- Connects the turning carrier of a robot's forearm reducer to the wrist. Datum: z = 0 on the carrier's face, z toward the wrist.
- Carrier: Ø172, twelve M10 threads on Ø124 from 15°, dowel Ø8 at 180° on the same circle. Its middle, Ø56, is open to the reducer's grease.
- Still reducer case: Ø194, ends at z = −6.
- Wrist: aluminium, flange Ø230, bore Ø148 × 5. Its 13 M10 screws lie on Ø208 at 58, 74, 90, 106, 122, 168, 180, 192, 238, 254, 270, 286 and 302°; an 8 mm dowel at 0°.
- Cable tube: Ø35 through the middle, flange Ø62 × 4, four M4 on Ø49.
- On the rim, at z = 10: a zeroing gauge's 6 mm pin at 82°, and the dog of an optional turning limiter on two M6 at 262 and 278°.
- Loads: 2640 N m of torque, up to 3600 N m of bending.
- Washed down. 300 a year.

With the wrist on, the carrier's screws on Ø124 are out of reach, so a separate ring is screwed on first and takes the wrist's screws on Ø208. All its fits are round and share one axis, which makes it a turned part. C45 gives the wrist's screws strong threads.

The disc is Ø230 × 20. On the carrier side a ring 4 mm deep centres on Ø172 and stops 2 mm short of the still case. On the other side a Ø147.9 spigot, 4 mm high, centres the wrist.

A Ø142 recess sinks the inner screws' heads below the spigot's end and leaves 12 mm under them. Twelve M10 of class 12.9 at about 48 kN hold 12 × 48,000 × 0.12 × 0.062 = 4300 N m, 1.6 times the peak. The dowels set the angle. Liquid sealant on the carrier's face and under the tube's flange keeps the grease in, as does thread locker in the four M4, which are tapped through.

The rim is painted; the fits stay bare.

The model, in FreeCAD:

```python
"""Roll flange. Between the forearm reducer's carrier, on which z = 0 lies, and the wrist body."""

import FreeCAD as App
import Part
from FreeCAD import Vector

PITCH = {3: 0.5, 4: 0.7, 5: 0.8, 6: 1, 8: 1.25, 10: 1.5, 12: 1.75, 16: 2, 20: 2.5}
CLEAR = {3: 3.4, 4: 4.5, 5: 5.5, 6: 6.6, 8: 9, 10: 11, 12: 13.5, 16: 17.5, 20: 22}
DOWEL = (8, 20)                         # ISO 2338, pressed in by half its length
ZERO_PINS = (12, 8, 6)                  # reamed holes that a pin or a gauge lines up at a joint's zero; this part has the last size

# Two-stage cycloidal unit; the carrier's face looks to +z.
ROLL = {
    "carrier": (172, 30),                               # diameter, top
    "carrier_screws": (range(15, 360, 30), 10, 124),    # angles, size, pitch circle
    "dowel": (180, 124),                                # in the carrier's face: angle, pitch circle
}
ROLL_FLANGE = (230, 20)
WRIST_SPIGOT = 147.9


def polar(z, pcd, angles):
    return [App.Placement(Vector(0, 0, 0), App.Rotation(Vector(0, 0, 1), a))
            * App.Placement(Vector(pcd / 2, 0, z), App.Rotation()) for a in angles]


def ring(z, count, pcd):
    return polar(z, pcd, [360 * (k + 0.5) / count for k in range(count)])


def on_rim(radius, angle, z=0):
    """A place on a cylinder about the z axis, looking outward."""
    return (App.Placement(Vector(0, 0, 0), App.Rotation(Vector(0, 0, 1), angle))
            * App.Placement(Vector(radius, 0, z), App.Rotation(Vector(0, 1, 0), 90)))


def turned(points):
    """The solid that a profile of (radius, z) sweeps about the z axis."""
    corners = [Vector(r, 0, z) for r, z in points]
    face = Part.Face(Part.makePolygon(corners + corners[:1]))
    return face.revolve(Vector(0, 0, 0), Vector(0, 0, 1), 360)


def hole_shape(d, depth, kind="drill"):
    """What the drill, and the tap after it, leave."""
    r, mouth = d / 2, [(d / 2, 0)]
    if kind == "tap":
        r = (d - PITCH[d]) / 2
        mouth += [(d / 2, -depth), (r, -depth)]
        depth += 3 * PITCH[d]
    return turned([(0, 0), *mouth, (r, -depth), (0, -depth - 0.6 * r)])


def holes(places, d, depth, kind="drill"):
    """Holes of one size; each place has its z pointing out of the work."""
    shape = hole_shape(d, depth, kind)
    return [shape.transformed(p.toMatrix()) for p in places]


WRIST_PCD, WRIST_ANGLES = 208, (58, 74, 90, 106, 122, 168, 180, 192, 238, 254, 270, 286, 302)      # where a straight driver passes the wrist's body
TUBES = {"roll": (35, 30, 136, 62, 4, 49, 4)}

(d, t), pilot = ROLL_FLANGE, WRIST_SPIGOT / 2
floor = t - 8
carrier = ROLL["carrier"][0] / 2
tube = TUBES["roll"][0] / 2
screw_angles, screw, screw_pcd = ROLL["carrier_screws"]
dowel_angle, dowel_pcd = ROLL["dowel"]

body = turned([
    (tube, 0), (carrier, 0), (carrier, -3.5), (carrier + 0.5, -4),
    (d / 2 - 24, -4), (d / 2 - 24, 0), (d / 2 - 1, 0), (d / 2, 1), (d / 2, t - 1), (d / 2 - 1, t),
    (pilot, t), (pilot, t + 3), (pilot - 1, t + 4),
    (142 / 2, t + 4), (142 / 2, floor), (tube + 0.5, floor), (tube, floor - 0.5),
])

ROLL_FLANGE_HOLES = [
    *holes(polar(t, WRIST_PCD, WRIST_ANGLES), 10, t + 4, "tap"),
    *holes(polar(floor, screw_pcd, screw_angles), CLEAR[screw], t),
    *holes(ring(floor, 4, TUBES["roll"][5]), 4, t - 5, "tap"),
    *holes(polar(floor, dowel_pcd, [dowel_angle]), DOWEL[0], t, "ream"),
    *holes(polar(t, WRIST_PCD, [0]), DOWEL[0], DOWEL[1] / 2 + 0.5, "ream"),
    *holes([on_rim(d / 2, 82, t / 2)], ZERO_PINS[2], 8, "ream"),                # for the zeroing gauge
    *holes([on_rim(d / 2, a, t / 2) for a in (262, 278)], 6, 12, "tap"),        # for the optional limiter's dog
]

result = body.cut(ROLL_FLANGE_HOLES)
Part.show(result)
```
